The port half of a split boat is softwood, and its stern pivot needs something firmer to hold on to. Design the block that carries it.

Measure from the stern end of the hull's flat inner face, x forward and y outboard. The pivot is at x −3.5, y −1. Its screw goes into a bonded M5 insert, 8 mm in diameter and 12 mm long, flush with the deck. A 16 mm thrust flange turns on the deck around it.

The block is glued into a deck recess 18 mm deep and 24 mm wide. This runs from x 14 aft, then along the stern bevel, 30° off the inner face, to a transom about 160 mm away. The opposite hull has a deck block too, which stays 13 mm from the pivot. Its recess is 20 mm deep and left open around the pivot.

The halves open to 60° in all. The blocks should meet just beyond that, with about 2 mm left at 60° for paint and damp. The pivot carries up to 50 N in any horizontal direction, 5.5 mm above the deck. Two a year, in fresh water.

Maple is hard enough to hold the insert and glues well to a softwood hull. It is routed from 18 mm stock to fill the recess, with the grain along the bevel, where the block is longest.

The pivot lies outside the hull's inner face, so the block grows an eye of 11 mm radius around it. That clears the other block by 2 mm at every opening, since the eye is round about the pivot. It leaves 7 mm of wood around the 8 mm hole, and 6.5 mm fillets blend it into the body. At 50 N the insert presses on the wood with 50 / (8 × 12) = 0.5 MPa on average. The load acts 5.5 + 6 = 11.5 mm above the insert's middle, and this tilt adds 6 × 50 × 11.5 / (8 × 12²) = 3.0 MPa at the ends. The peak of 3.5 MPa is about half of what even red maple, one of the softer kinds, bears across the grain when dry, some 7 MPa.

At 60° each bevel stands 2.6 mm off the centre plane. From 100 mm along the bevel the block is 1.5 mm proud, so the two lands are then 2.2 mm apart and meet just past the last setting.

CAD program (CadQuery, mm):

```python
"""Hinge block. Glued into the port hull; its eye takes the apex pivot.

Built turned 30 degrees from the hull's axes, so that the bevel lies along X; the origin is under the stern end of the inner face, with z = 0 at the recess floor.
"""

import math
import cadquery as cq

PORT, STARBOARD = 1, -1
OPEN = 30  # fully open, a V of 60 degrees
BREADTH = 144
STERN = -112
TRANSOM_RAKE = 22.5
PIVOT_AFT, PIVOT_OFF = 3.5, 1  # the apex pivot lies behind the knuckles, in the slit between the closed hulls
HARD_WIDTH, HARD_NOSE, REBATE = 24, 14, {PORT: 18, STARBOARD: 20}
EYE_R, EYE_BLEND = 11, 6.5
LAND, LAND_START, LAND_RAMP = 1.5, 100, 10  # this block and the other hull's butt on these lands just past 60 degrees, with room for paint and damp
SOCKET_HOLE = 8


def sin(angle):
    return math.sin(math.radians(angle))


def cos(angle):
    return math.cos(math.radians(angle))


def tan(angle):
    return math.tan(math.radians(angle))


def on_bevel(along, inset):
    return inset * sin(OPEN) - along * cos(OPEN), inset * cos(OPEN) + along * sin(OPEN)


def bevel_corner(inset):
    """Where the stern bevel, moved in by inset, meets the transom."""
    y = (inset / cos(OPEN) - (STERN - BREADTH * tan(TRANSOM_RAKE)) * tan(OPEN)) / (1 + tan(TRANSOM_RAKE) * tan(OPEN))
    return STERN - (BREADTH - y) * tan(TRANSOM_RAKE), y


def on_eye(x, y):
    """Where the eye touches the blend centred on x, y."""
    share = EYE_R / (EYE_R + EYE_BLEND)
    return (x + PIVOT_AFT) * share - PIVOT_AFT, (y + PIVOT_OFF) * share - PIVOT_OFF


HARD_OUTLINE = [(HARD_NOSE, HARD_WIDTH), (HARD_WIDTH * tan(OPEN / 2), HARD_WIDTH), bevel_corner(HARD_WIDTH), bevel_corner(0),
                on_bevel(math.hypot(*bevel_corner(0)) - LAND, -LAND), on_bevel(LAND_START, -LAND), on_bevel(LAND_START - LAND_RAMP, 0)]
GRAIN = cq.Plane((0, 0, 0), (cos(OPEN), sin(OPEN), 0), (0, 0, 1))  # turns the sketch so that the grain, which follows the bevel, lies along X

# where the eye's blends run out, along the bevel and along the inner face
eye_along = PIVOT_AFT * cos(OPEN) - PIVOT_OFF * sin(OPEN)
eye_inset = -PIVOT_AFT * sin(OPEN) - PIVOT_OFF * cos(OPEN)
bevel_blend = eye_along + math.sqrt((EYE_R + EYE_BLEND) ** 2 - (EYE_BLEND + eye_inset) ** 2)
face_blend = -PIVOT_AFT + math.sqrt((EYE_R + EYE_BLEND) ** 2 - (EYE_BLEND - PIVOT_OFF) ** 2)

plan = cq.Workplane(GRAIN).moveTo(HARD_NOSE, 0)
for x, y in [*HARD_OUTLINE, on_bevel(bevel_blend, 0)]:
    plan = plan.lineTo(x, y)

block = (
    plan
    .tangentArcPoint(on_eye(*on_bevel(bevel_blend, -EYE_BLEND)), relative=False)
    .tangentArcPoint(on_eye(face_blend, -EYE_BLEND), relative=False)
    .tangentArcPoint((face_blend, 0), relative=False)
    .close()
    .moveTo(-PIVOT_AFT, -PIVOT_OFF)
    .circle(SOCKET_HOLE / 2)
    .extrude(REBATE[PORT])
)

result = block
```
